Each fluorescence colour in a microscope has its own holder for two filters and a slanted mirror. Six hang in a ring under a turret. Datum: the crossing of the two light beams, with z up and y outwards from the turret's axis, which is at y = -45.

- Filters: 25 mm discs, 2 mm thick, one facing up and one facing outwards; 22 mm clear.
- Mirror: 26 x 38 x 1.1 mm, at 45 degrees through the datum.
- Light also leaves downwards, 22 mm clear.
- Turret: a 28.2 mm wide, 1 mm deep radial recess with its floor at z = 19; an M3 screw from above at y = -16.5.
- Room: a 60 degree sector, within 67 mm of the turret's axis and above z = -20.
- No stray reflections. 2,400 a year.

Everything that places the mirror lies in one cross-section, so at 2,400 a year I extrude that section in 6061, saw it to 28 mm and mill the rest.

The section is 39 × 36 mm with a 26 mm square hole. Two of its corners run out into a slanted groove 1.4 mm wide and 38.4 mm long. The mirror slides in from the open side and is cemented, with no clips in the beam. A 1.2 mm groove would be too tight for an extrusion: at the usual ±0.15 mm it could come out 1.05 mm wide, 0.05 mm too narrow for the 1.1 mm mirror. At 1.4 mm it is never under 1.25 mm. The mirror is held against the groove's lower face while the cement sets; that face lies half the mirror's thickness, 0.55 mm, below the datum, so the mirror is centred on it and all the play is above.

The length follows from the ring: with the inner face 25 mm from the turret's axis, a 60 degree sector is 2 × 25 × tan 30° = 28.9 mm wide. The 28 mm body also fits the recess, which stops it from twisting, so one screw is enough. Its M3 thread sits in the inner wall, which I make 7 mm thick for it.

Filter seats are 25.1 mm across and 3 mm deep, over 22 mm openings. Black anodising keeps reflections down.

The model, in FreeCAD:

```python
"""Filter cube. An extrusion with corner grooves for the dichroic mirror and seats for 25 mm filters"""

import FreeCAD as App
import Part
from FreeCAD import Vector

X, Y, Z = Vector(1, 0, 0), Vector(0, 1, 0), Vector(0, 0, 1)
COARSE = {2: 0.4, 3: 0.5, 4: 0.7, 5: 0.8, 6: 1}
CUBE_R = 45
CUBE_SCREW = 28.5


def prism(a, b, y0, y1, z0, z1, r=0):
    """A bar along X from a to b; r rounds its edges along X."""
    bar = Part.makeBox(b - a, y1 - y0, z1 - z0, Vector(a, y0, z0))
    if r:
        bar = bar.makeFillet(r, [e for e in bar.Edges if e.BoundBox.XLength > (b - a) / 2])
    return bar


def hole(d, depth, along, places, pitch=0):
    """Holes that are flat-bottomed or tapped; a tap's pilot goes three pitches further."""
    sizes = [(d, depth), (d - pitch, depth + 3 * pitch)] if pitch else [(d, depth)]
    return [Part.makeCylinder(size / 2, length, p, along) for size, length in sizes for p in places]


def tapped(d, depth, along, places, pitch=None):
    return hole(d, depth, along, places, pitch or COARSE[d])


p = prism(-14, 14, -20, 19, -17, 19, 1)
p = p.cut(prism(-14, 14, -13, 13, -13, 13, 1))
p = p.cut(prism(-14, 14, -19.2, 19.2, -0.55, 0.85).rotated(Vector(0, 0, 0), X, 45))  # the mirror lies on the lower face

cutters = hole(22, 36, -Z, [Vector(0, 0, 19)])
cutters += hole(25.1, 3, -Z, [Vector(0, 0, 19)])
cutters += hole(22, 6, -Y, [Vector(0, 19, 0)])
cutters += hole(25.1, 3, -Y, [Vector(0, 19, 0)])
cutters += tapped(3, 7, -Z, [Vector(0, CUBE_SCREW - CUBE_R, 19)])
for cutter in cutters:
    p = p.cut(cutter)

result = p.removeSplitter()
Part.show(result)
```
